Design the end wall of a low mains housing on an outdoor camera dolly. It carries the main switch and holds up one end of the curved cover.

1. Cover: sheet arch, 160 mm wide and 128.2 mm high inside, with 38 mm shoulder radii. It is held by M4 screws from the side, 20 and 72 mm above the wall's foot. Another housing stands 4 mm from its right side, so no screwdriver gets in there.
2. Deck: M5 screws from below, 52 mm either side of the middle.
3. Switch: 22 mm body, on the middle line 80 mm up. It clamps panels of 1 to 6 mm. The contact block behind is 30 mm wide, 40 mm high and 44 mm deep.
4. The wall is metal, so it needs an M5 earth thread that can be reached from inside.
5. Ten a year.

The wall is screwed through its edges from two directions, so it must be thick there, yet the switch clamps 6 mm at most. I mill it from 10 mm 6061 plate. An M5 thread in its foot then has 2.5 mm of metal on each side.

Behind the switch a pocket of 44 x 54 mm leaves a 4 mm panel with a 22.3 mm hole. The pocket gives the contact block 7 mm all round.

The outline is the cover's inside: 160 mm wide, 128 mm high, with shoulders of 38.5 mm, a little rounder than the sheet, so that the cover seats on the flats first. The two M4 threads for the cover are on the left edge only, because screws on the right could not be reached. The earth thread goes through the plate at 52 mm from the middle and 84 mm up, clear of the pocket. The plate is anodised, but for a masked spot under the earth tag.

CAD program (build123d, mm):

```python
"""Switch plate, seen from outside: x runs to the right from its middle, y up from its foot, z outward from the middle of its thickness."""

from build123d import *

PITCH = {3: 0.5, 4: 0.7, 5: 0.8, 6: 1.0, 8: 1.25, 10: 1.5, 12: 1.0, 20: 1.5, 25: 1.5, 36: 1.5}  # from M12 on, the fine threads of sensors, glands and shock absorbers
MAINS_W = 160
MAINS_H = 128
MAINS_R = 38
MAINS_END_T = 10
MAINS_SCREW_ZS = (20, 72)
MAINS_FOOT_Y = 52
SWITCH_Z = 80
SWITCH_PANEL_T = 4
PLATE_EARTH_AT = (-52, 84)
X, Y, Z = Vector(1, 0, 0), Vector(0, 1, 0), Vector(0, 0, 1)
DOWN = (Align.CENTER, Align.CENTER, Align.MAX)
CUT = Mode.SUBTRACT


def facing(point, way, across=None):
    """A place whose z axis points along way: a hole's mouth, a screw's seat."""
    return Plane(origin=point, z_dir=way, x_dir=across or (Y if abs(Vector(way).X) > 0.9 else X)).location


def on(z, points, way=Z):
    return [facing((x, y, z), way) for x, y in points]


def holes(places, d, depth, lead_in=0):
    with Locations(*places):
        Cylinder(d / 2, depth, align=DOWN, mode=CUT)
        if lead_in:
            Cone(d / 2, d / 2 + lead_in, lead_in, align=DOWN, mode=CUT)


def tapped(places, m, depth):
    """Blind threads, with the tap drill three pitches deeper."""
    holes(places, m, depth)
    holes(places, round(m - PITCH[m] + 0.01, 1), depth + 3 * PITCH[m])


def outline(points, plane=Plane.XY):
    """A closed figure. A third number rounds that corner, or chamfers it if it is negative."""
    if sum(a[0] * b[1] - b[0] * a[1] for a, b in zip(points, [*points[1:], points[0]])) < 0:
        points = points[::-1]
    with BuildSketch(plane) as figure:
        Polygon(*[tuple(p[:2]) for p in points], align=None)
        for x, y, *size in points:
            if size and size[0]:
                corner = figure.vertices().sort_by_distance((x, y, 0))[0]
                fillet(corner, size[0]) if size[0] > 0 else chamfer(corner, -size[0])
    return figure.sketch


def panel(x0, x1, y0, y1, r=0, plane=Plane.XY):
    return outline([(x0, y0, r), (x1, y0, r), (x1, y1, r), (x0, y1, r)], plane)


INLET_TAPS = [facing((s * MAINS_W / 2, z, 0), X * s) for s in (-1, 1) for z in MAINS_SCREW_ZS]
SWITCH_END_TAPS = INLET_TAPS[:2]  # the left edge only: the other housing hides the right one


def mains_arch(by=0):
    """The outline of an end plate, grown by so much."""
    x, top, r = MAINS_W / 2 + by, MAINS_H + by, MAINS_R + 0.5 + by
    return outline([(-x, 0), (x, 0), (x, top, r), (-x, top, r)])


def mains_end(taps):
    extrude(mains_arch(), MAINS_END_T / 2, both=True)
    holes(on(MAINS_END_T / 2, [PLATE_EARTH_AT]), 5, MAINS_END_T)
    tapped(taps, 4, 10)
    tapped([facing((x, 0, 0), -Y) for x in (-MAINS_FOOT_Y, MAINS_FOOT_Y)], 5, 14)


with BuildPart() as plate:
    mains_end(SWITCH_END_TAPS)
    extrude(panel(-22, 22, SWITCH_Z - 27, SWITCH_Z + 27, 7, Plane.XY.offset(MAINS_END_T / 2 - SWITCH_PANEL_T)), -MAINS_END_T, mode=CUT)  # a 22 mm switch clamps 1 to 6 of panel
    holes(on(MAINS_END_T / 2, [(0, SWITCH_Z)]), 22.3, SWITCH_PANEL_T)

result = plate.part
```
